Inside a lap desk, two drawer runners need tying together behind the drawer, and the drawer needs a stop that also holds it shut. Take the desk's centre line, the runners' underside and the plane of the closed drawer's back as datums. The runners are 20 mm wide and 5.5 mm thick, centred 82.5 mm either side of the centre line. Each is glued to this part, bare wood to bare wood, and takes one countersunk 3 x 16 wood screw from above, 10 mm behind the drawer. The drawer's back carries a 6 x 5 mm disc magnet on the centre line, 7 mm below the runners' underside and sunk 0.3 mm; its mate belongs in this part, and the pair pulls about 9 N. The magnets must never touch. A folding leg stretcher comes to 23 mm behind the drawer's back. Indoor use, 30,000 a year.

One bar can tie, stop and catch if it lies under both runners with a face against the drawer. I use moulded bamboo strip with 3 mm rounded edges, sawn to 185 mm so that it ends flush with the runners' outer edges, and varnished only once it is glued to them.

It is 20 mm wide, which centres the screws and leaves 3 mm to the stretcher.

The height follows from the screws. A 16 mm screw through a 5.5 mm runner enters 10.5 mm, and its 2.1 mm pilot is 11.5 mm deep. A 14 mm bar keeps 2.5 mm of wood below that. It also puts the magnet, 7 mm down, at mid-height.

The magnet's flat-bottomed seat is 6.1 mm across and 5.3 mm deep, so the disc sits 0.3 mm below the face. With the drawer's magnet sunk as much, a 0.6 mm gap remains. Wood takes the knock when the drawer closes.

CAD program (CadQuery, mm):

```python
"""Cross tie. Ties the runners together, stops the drawer and carries the magnet that holds it shut."""

import cadquery as cq

bar_w = 20
bar_r = 3
tie_h = 14
runner_w = 20
drawer_w = 150
groove_depth = 3
runner_play = 0.5
runner_y = drawer_w / 2 - groove_depth + runner_play + runner_w / 2
tie_l = 2 * runner_y + runner_w
magnet_t = 5
magnet_hole = 6.1
magnet_sink = 0.3                               # wood meets wood, and no magnet touches its mate
magnet_seat = magnet_t + magnet_sink
pilot_d = 2.1
bar_pilot = 11.5


def strip(length, width, height, radius):
    """A moulded strip with rounded edges, centred and lying along x."""
    return cq.Workplane("XY").box(length, width, height).edges("|X").fillet(radius)


result = (
    strip(tie_l, bar_w, tie_h, bar_r)
    .faces(">Z").workplane(origin=(0, 0, 0))
    .pushPoints([(-runner_y, 0), (runner_y, 0)])
    .hole(pilot_d, bar_pilot)
    .faces("<Y").workplane(origin=(0, 0, 0))
    .hole(magnet_hole, magnet_seat)
)
```
